Behind each inspection door of a drum screen, this guard lets an operator see the turning drum but not reach it; the drum's nearest part is 160 mm away, and ISO 13857 applies. The hatch is 400 mm wide and 450 mm high in a 3 mm skin. Strips behind its upper and lower edges, level with the skin's inner face, have M6 threads 130 mm either side of the hatch's middle and 212 mm above and below it. The closed door's back stands 6 mm outside the skin. Its latch's M8 nut, 15 mm across the corners, stands 9.2 mm inward from that back, at the hatch's mid-height and 70 mm from its middle, on the side away from the hinges. Fitters take the guard off to work through the full hatch. With eight doors to a machine, 160 are needed a year.

For slots up to 20 mm wide the standard asks 120 mm of distance, and there are 160. So I use the widest slot allowed for the best view: 33 slots of 20 x 120 mm, with 15 mm bars between the columns and 12 mm between the rows. The latch's nut reaches through the guard when the door is closed, so a slot must stand there: the 35 mm pitch centres one 70 mm from the middle, which leaves the nut 2.5 mm on either side.

The plate is 3 mm mild steel, laser cut in one piece and painted. That thickness lies flush in the skin, so the 4 mm screw heads clear the closed door by 2 mm. At 396 x 446 mm it has 2 mm of play all round in the hatch. Four 6.6 mm holes take the screws, which need a tool, as a fixed guard should.

CAD program (FreeCAD, mm):

```python
"""Door grille."""

import FreeCAD as App
import Part
from FreeCAD import Vector

DOOR_W = 450
DOOR_H = 500
DOOR_LAP = 25
HATCH_W, HATCH_H = DOOR_W - 2 * DOOR_LAP, DOOR_H - 2 * DOOR_LAP
GRILLE_T, GRILLE_GAP, GRILLE_SLOT, GRILLE_PITCH = 3, 2, (20, 120), (35, 132)  # keeps hands 160 from the drum, ISO 13857; unscrewed for service
GRILLE_SCREWS = 260
GRILLE_SCREW_IN = 13
CLEAR = {6: 6.6, 8: 9, 10: 11, 12: 14, 16: 18, 20: 22}  # clearance holes


def rounded_plate(w, h):
    box = Part.makeBox(w, h, GRILLE_T, Vector(-w / 2, -h / 2, 0))
    upright = [e for e in box.Edges if abs(e.tangentAt(e.FirstParameter).z) > 0.9]
    return box.makeFillet(5, upright)


slot = rounded_plate(*GRILLE_SLOT)
slots = [
    slot.translated(Vector(i * GRILLE_PITCH[0], j * GRILLE_PITCH[1], 0))
    for i in range(-5, 6)
    for j in range(-1, 2)
]

holes = [
    Part.makeCylinder(CLEAR[6] / 2, GRILLE_T + 2, Vector(x, y, -1))
    for x in (-GRILLE_SCREWS / 2, GRILLE_SCREWS / 2)
    for y in (-HATCH_H / 2 + GRILLE_SCREW_IN, HATCH_H / 2 - GRILLE_SCREW_IN)
]

grille = rounded_plate(HATCH_W - 2 * GRILLE_GAP, HATCH_H - 2 * GRILLE_GAP)
grille = grille.cut(slots + holes)

result = grille
Part.show(result)
```
